A quadcopter's motor plug needs a cover that also stops the motor from creeping out of its sleeve in a crash; the owner must be able to remove it, and 240,000 are needed a year. Measured from the rotor axis, x outward and z from the floor, it fits over a block 5.2 mm wide from x -31 to the motor sleeve, z 26.5 to 31.5, with a 3 mm square arm entering at z 29, a 2.9 mm peg below at x -22.8, y -1.1 and a pin, 1.1 mm across at its tip, rising to z 36 at x -20.2, y 1.75. The sleeve is 10.2 mm across at x -11.29 and the motor in it 8.5 mm, its top at z 42; the plug pair, 4.25 wide and 3.2 high, lies on the block from x -22.4 to -30.4, and two 0.6 mm leads come down the sleeve's -y side.

One clip-on part does both jobs. It is moulded in PA6-GF30 with 0.8 mm walls, stiff enough for a slender hook.

Two pairs of barbs reach 0.4 mm under the block's edges, one pair on each side of the peg, and release when the walls are spread. A 1.5 mm hole drops over the pin and fixes the cover lengthwise. The sleeve ends level with the cover's roof, so the hook rises beside the bare motor, 1 mm clear of it, and its lip sits at z 42.25, 0.25 mm above the motor. Its root is about 1.7 mm thick and blended into the roof, so that no sharp corner starts a crack there. The inner corner under the lip, which a crash pulls open, would start one too if it were sharp: it has a 0.4 mm radius, for which the gap beside the motor has room.

Inside, an end stop and three ribs keep the plug pair from parting or rattling. The notch for the motor leads is open at the lower edge, so the cover drops over wires that are already joined. One slide at the open end forms the room above the barbs and the hook's underside. Parallel side walls and roof would drag on it along its 14 mm pull, so their inner faces taper by 0.5°. This makes them 0.12 mm thicker at the end stop, and leaves 0.11 mm on each side of the block's end.

The part in build123d (millimetres):

```python
"""Connector cover."""

import math
from functools import cache
from build123d import *

BOOM_Z = 29
BOOM = 3
DRAFT = 1
MODULE, GEAR_TEETH, PINION_TEETH = 0.3, 64, 11
MESH_PLAY = 0.04  # added to the centre distance of the drive's gears, which places the motor
MOTOR_X = -MODULE * (GEAR_TEETH + PINION_TEETH) / 2 - MESH_PLAY
MOTOR_L = 20
MOTOR_Z = 22
PLAY = 0.05
SLEEVE_D = 10.2
SOCKET_W = 5.2
SOCKET_H = 5
SOCKET_TOP, SOCKET_BOTTOM = BOOM_Z + SOCKET_H / 2, BOOM_Z - SOCKET_H / 2
PIN, PIN_D = (-20.2, 1.75), 1.2
COVER_END, COVER_W, COVER_Z, COVER_R, COVER_WALL = -35.5, 7.5, (22.8, 36.3), 4, 0.8
COVER_DRAFT, COVER_PLAY = 0.6, 0.15
HOOK_Z, HOOK_WALL, HOOK_REACH, HOOK_BLEND = 43.1, (1.8, 0.9), 1.8, 1.2  # wall: at its root and its top
LIP_Z = MOTOR_Z + MOTOR_L + 0.25  # the hook's underside clears the longest motor
LIP_BLEND = 0.4  # radius of the inner corner under the lip, which a crash pulls open
NOTCH_X, NOTCH_Z = -17.4, 33.4  # for the motor's leads; it is open to the lower edge, so the cover drops over them
BARB, BARB_L, BARBS = 0.4, 2, (-27, NOTCH_X)  # two pairs; x of their outer ends
KEEPER = 0.5  # the ribs round the plugs
PLUG_W = 4.25
PLUG_H = 3.2
PLUG_FLANGE = 1
INLINE_L = 7
INLINE_X = -22.4
PLUG_STOP_X = INLINE_X - INLINE_L - PLUG_FLANGE - COVER_PLAY


def rounded(corners, inset=0.0, plane=Plane.XY):
    """A face through corners (u, v) or (u, v, radius), its sides moved in by inset."""
    points = [Vector(c[0], c[1]) for c in corners]
    sense = math.copysign(1, sum(a.cross(b).Z for a, b in zip(points, points[1:] + points[:1])))
    bends = []
    for k, (point, corner) in enumerate(zip(points, corners)):
        come, go = (point - points[k - 1]).normalized(), (points[(k + 1) % len(points)] - point).normalized()
        point += Vector(0, 0, sense).cross(come + go) * (inset / (1 + come.dot(go)))
        radius, half = corner[2] if len(corner) > 2 else 0, math.radians(come.get_angle(go)) / 2
        leg = radius * math.tan(half)
        bends.append((point - come * leg, point + (go - come).normalized() * radius * (1 / math.cos(half) - 1), point + go * leg, radius))
    edges = []
    for (start, crown, end, radius), following in zip(bends, bends[1:] + bends[:1]):
        if radius:
            edges.append(Edge.make_three_point_arc(start, crown, end))
        edges.append(Edge.make_line(end, following[0]))
    return plane * Face(Wire(edges))


def drafted(corners, start, end, draft=DRAFT, inset=0.0, plane=Plane.XY):
    """A prism on corners, from start to end along the plane's normal, that narrows toward its end."""
    narrower = inset + abs(end - start) * math.tan(math.radians(draft))
    return Solid.make_loft([rounded(corners, i, plane.offset(at)).outer_wire() for at, i in ((start, inset), (end, narrower))], ruled=True)


def box_corners(u0, u1, v0, v1, radius=0):
    return [(u0, v0, radius), (u1, v0, radius), (u1, v1, radius), (u0, v1, radius)]


def cover_form(skin, taper=0.0):
    """The cover as a solid, skin under its outside. Taper draws its sides and roof in from the motor sleeve to the closed end."""
    low, top = COVER_Z
    drawn = lambda x: (MOTOR_X - SLEEVE_D / 2 - x) * math.tan(math.radians(taper))
    plan = [(x, way * (COVER_W / 2 - drawn(x))) for x, way in ((COVER_END, -1), (MOTOR_X, -1), (MOTOR_X, 1), (COVER_END, 1))]
    lean = (top - low) * math.tan(math.radians(COVER_DRAFT))
    side = [(COVER_END, low - 1 - skin), (0, low - 1 - skin), (0, top - drawn(0)), (COVER_END + lean, top - drawn(COVER_END + lean), COVER_R - skin)]
    return drafted(plan, low - 2, top + 1, COVER_DRAFT, skin) & Solid.extrude(rounded(side, skin, Plane.XZ.offset(-COVER_W)), (0, -2 * COVER_W, 0))


@cache
def make_connector_cover():
    low, top = COVER_Z
    clear, catch_z = SLEEVE_D / 2 + COVER_PLAY, SOCKET_BOTTOM - COVER_PLAY
    with BuildPart() as cover:
        add(cover_form(0))
        fillet([e for e in cover.edges() if e.center().Z > top - 0.1 and e.length > COVER_W and abs(e.center().Y) > 1], 0.4)
        # The hook that keeps the motor down, blended into the roof
        root, sunk = clear + HOOK_WALL[0], top - 0.05
        hook = rounded([(0, top - 0.5), (root + 1.2, top - 0.5), (root + 1.2, sunk), (root, sunk, HOOK_BLEND), (clear + HOOK_WALL[1], HOOK_Z, 0.4), (0, HOOK_Z)], plane=Plane.XZ)
        add(Solid.revolve(hook, 360, Axis.Z).translate((MOTOR_X, 0, 0)) & drafted(box_corners(COVER_END, MOTOR_X - 2.6, -COVER_W / 2 + 0.6, COVER_W / 2 - 0.6), top - 1, HOOK_Z + 1))
        add(cover_form(COVER_WALL, DRAFT / 2), mode=Mode.SUBTRACT)  # tapered for the slide, which pulls toward the motor
        # End stop and three ribs that keep the plug pair still
        seat, near, wall, ceiling = SOCKET_TOP + PLUG_H + COVER_PLAY, PLUG_W / 2 + PLAY, COVER_W / 2 - COVER_WALL + 0.1, top - COVER_WALL + 0.1
        add(drafted(box_corners(PLUG_STOP_X - COVER_WALL, PLUG_STOP_X, -wall, wall), ceiling, seat - 0.8))
        beside = [[(side * wall, seat - 0.3), (side * near, seat - 0.3), (side * near, seat - 0.7), (side * wall, seat - 1.3)] for side in (1, -1)]
        for rib in (*beside, box_corners(-KEEPER / 2, KEEPER / 2, seat, ceiling)):
            add(drafted(rib, PLUG_STOP_X - 0.1, INLINE_X - 1, DRAFT / 2, plane=Plane.YZ))
        # Barbs that catch under the socket, near both its ends
        inner = SOCKET_W / 2 - BARB
        for side in (1, -1):
            barb = [(side * wall, catch_z), (side * inner, catch_z), (side * inner, catch_z - 0.5), (side * wall, catch_z - 2.5)]
            add([Solid.extrude(rounded(barb, plane=Plane.YZ.offset(x)), (-BARB_L, 0, 0)) for x in BARBS])
        # Room for sleeve and motor, rounded under the lip
        room = rounded([(0, low - 3), (clear + 0.25, low - 3), (clear, LIP_Z, LIP_BLEND), (0, LIP_Z)], plane=Plane.XZ)
        add(Solid.revolve(room, 360, Axis.Z).translate((MOTOR_X, 0, 0)), mode=Mode.SUBTRACT)
        with Locations((MOTOR_X, 0, LIP_Z)):
            Cylinder(clear - HOOK_REACH, 4, mode=Mode.SUBTRACT)
        # Rounded lower corner, slot for the boom, notch for the leads, hole for the pin
        extrude(rounded([(COVER_END - 1, low - 3), (MOTOR_X, low - 3), (MOTOR_X, low), (COVER_END - 0.1, low, COVER_R), (COVER_END - 0.1, BOOM_Z), (COVER_END - 1, BOOM_Z)],
                        plane=Plane.XZ), COVER_W, both=True, mode=Mode.SUBTRACT)
        slot = BOOM / 2 + PLAY
        add(Solid.extrude(rounded([(-slot - 0.15, low), (slot + 0.15, low), (slot, BOOM_Z + slot), (-slot, BOOM_Z + slot)], plane=Plane.YZ.offset(COVER_END - 1)), (4, 0, 0)), mode=Mode.SUBTRACT)
        add(Solid.extrude(rounded([(NOTCH_X, low - 1), (MOTOR_X, low - 1), (MOTOR_X, NOTCH_Z), (NOTCH_X, NOTCH_Z, 0.5)], plane=Plane.XZ), (0, -COVER_W, 0)), mode=Mode.SUBTRACT)
        with Locations((*PIN, top)):
            Cylinder(PIN_D / 2 + COVER_PLAY, 2 * COVER_WALL + 0.2, mode=Mode.SUBTRACT)
    return cover.part


result = make_connector_cover()
```
